A robot's plastic skirt grows in height with damp, so its top flange slides on six spacers that stand on the steel mast's waist plate. This part closes the top of that joint.
- Spacers: 12 mm across, 10 mm high, bored 6.4 mm, evenly spaced on a 160 mm circle, with M6 threads in the plate beneath them.
- Flange: 3 mm thick, bored 140 mm. Notches 12.5 mm wide run from the bore out to a radius of 87 mm, round the spacers. It must be free to rise 7 mm and then be stopped.
- The torso shell round the joint is 189 mm across inside.
- A mast with an end plate 78 mm over its corners, and cables, pass through the middle.
- Somebody may lift the 38 kg robot by its body: 400 N upward.
- 300 a year.

The spacers set the 7 mm of rise, so all I need above them is a flat ring that ties their tops together and catches the flange. It's cut by laser from 2 mm 5052-H32 and tumbled, since cables pass its inner edge.

The bore is 140 mm, the same as the flange's, so it takes no room from the mast or the cables. The outside is 177 mm. That reaches just past the notches' ends and covers the flange between them, and it leaves 6 mm to the torso shell all round. Six 6.6 mm holes sit on the 160 mm circle.

If someone lifts the robot by its body, 400 N spreads over six spans of about 80 mm. Each takes 67 N, or 670 N mm with its ends held. Across a screw hole the section is 11.9 mm wide and 2 mm thick, so that's about 84 MPa, safe for this alloy.

CAD program (CadQuery, mm):

```python
"""Waist ring. Ties the spacers' tops together, and keeps the skirt's flange on them."""

import cadquery as cq

CLEAR = {3: 3.4, 4: 4.5, 5: 5.5, 6: 6.6, 8: 9}  # clearance holes, ISO 273
COLLAR_BORE = 140
WAIST_PCD, WAIST_BOLTS, WAIST_TURN = 160, 6, 30
SHEET = 2  # the ring's thickness
WAIST_PLATE_D = 177

ring = (
    cq.Workplane("XY")
    .circle(WAIST_PLATE_D / 2)
    .circle(COLLAR_BORE / 2)
    .polarArray(WAIST_PCD / 2, WAIST_TURN, 360, WAIST_BOLTS)
    .circle(CLEAR[6] / 2)
    .extrude(SHEET)
)

result = ring
```
